- One side of a welded box that carries a gantry beam's end and houses a motor drive.
- Datum: the outer face and centreline of an upright end plate; heights from the floor.
- End plate: 12 mm thick, edge 126 mm from the centreline, from 465 to 839 mm high.
- Top plate: 11 mm thick, upper face at 850 mm, same edge, from 66 mm inboard to 100 mm outboard.
- The end plate's inboard face and the top plate's upper face are milled after welding.
- A cover seats 108 mm outboard, from 505 to 850 mm high, with M4 screws 116 mm from the centreline at 540, 680 and 820 mm.
- Inside, a switch nut reaches 122 mm from the centreline. The drive goes in from outboard and needs 86 mm on this side.
- The table's edge lies 17 mm inboard up to 700 mm; ball units lie 61 mm inboard up to 726 mm.
- Load: 300 N down, 50 mm outboard.
- 120 a year.

The wall has to join two plates, bear a cover and leave the box open for the drive. One laser-cut blank of 4 mm S235 with a single fold does all three.

It lies against the edges of both plates, with its inner face at 126 mm, 4 mm clear of the switch nut. It stops 2 mm short of the end plate's inboard face and of the top face, so the cutter that mills them later doesn't meet wall or weld.

Above 730 mm the blank slopes inboard to 66 mm and forms a gusset under the top plate. Starting that high, it passes over the table's edge and the ball units.

The outboard edge is folded into a 22 mm lip. It carries the cover's three M4 threads, for which 4 mm of metal is enough, and leaves 108 mm from the centreline open for the drive. The lower outboard corner is cut off at a slant.

The model, in CadQuery:

```python
"""Right-hand wall: x from the end plate's centreline, y up from a level 565 mm above the floor, z outboard from the end plate's outer face."""

import cadquery as cq

SIDE_W = 80
SIDE_X = 795
WALL = 4
OUTSIDE_X = SIDE_X + SIDE_W / 2
MOUNT_T = 12
BEAM_Z = 850
BEAM_LENGTH = 2000
UPRIGHT_D, UPRIGHT_BOTTOM, GUSSET_X, GUSSET_Z, LIP_W, LIP_BOTTOM = 260, 465, 826, 730, 22, 505
SEAT_T = 15
SHIM_T = 1
SEAT_X = OUTSIDE_X + SEAT_T
RAIL_20 = dict(w=20, h=17.5, waist=14.6, hole=6, head=9.5, sink=8.5, top=30, gap=4.6, wide=44, long=77.5, steel=50.5, bx=36, by=32, thread=5, deep=6)
Y_PINION_Z = 565
BLOCK_SEAT_DEPTH = 1
WELD_STEP = 2
MOUNT_X = SEAT_X + SHIM_T + RAIL_20["top"] + MOUNT_T - BLOCK_SEAT_DEPTH  # outer face of the end plates
LIP_Z = BEAM_LENGTH / 2 - MOUNT_X
TOP_T = 11
COVER_SCREW_Y = 116
COVER_SCREW_ZS = (540, 680, 820)

x, inner, gusset, top = UPRIGHT_D / 2, WELD_STEP - MOUNT_T, GUSSET_X - MOUNT_X, BEAM_Z - WELD_STEP
shape = [(inner, UPRIGHT_BOTTOM), (inner, GUSSET_Z), (gusset, BEAM_Z - TOP_T), (gusset, top),
         (LIP_Z, top), (LIP_Z, LIP_BOTTOM), (LIP_Z - 14, LIP_BOTTOM), (LIP_Z - 45, UPRIGHT_BOTTOM)]

# folded sheet, with an inside bend radius of WALL
sheet = (
    cq.Workplane("XZ")
    .moveTo(x, gusset)
    .lineTo(x, LIP_Z - 2 * WALL)
    .tangentArcPoint((-2 * WALL, 2 * WALL))
    .lineTo(x - LIP_W, LIP_Z)
    .line(0, -WALL)
    .lineTo(x - 2 * WALL, LIP_Z - WALL)
    .tangentArcPoint((WALL, -WALL))
    .lineTo(x - WALL, gusset)
    .close()
    .extrude(BEAM_Z, both=True)
)
outline = (
    cq.Workplane("ZY")
    .polyline([(w, z - Y_PINION_Z) for w, z in shape])
    .close()
    .extrude(x, both=True)
)
cover_screws = (
    cq.Workplane("XY", origin=(0, 0, LIP_Z))
    .pushPoints([(COVER_SCREW_Y, z - Y_PINION_Z) for z in COVER_SCREW_ZS])
    .circle(4 / 2)
    .extrude(-WALL)
)

result = sheet.intersect(outline).cut(cover_screws)
```
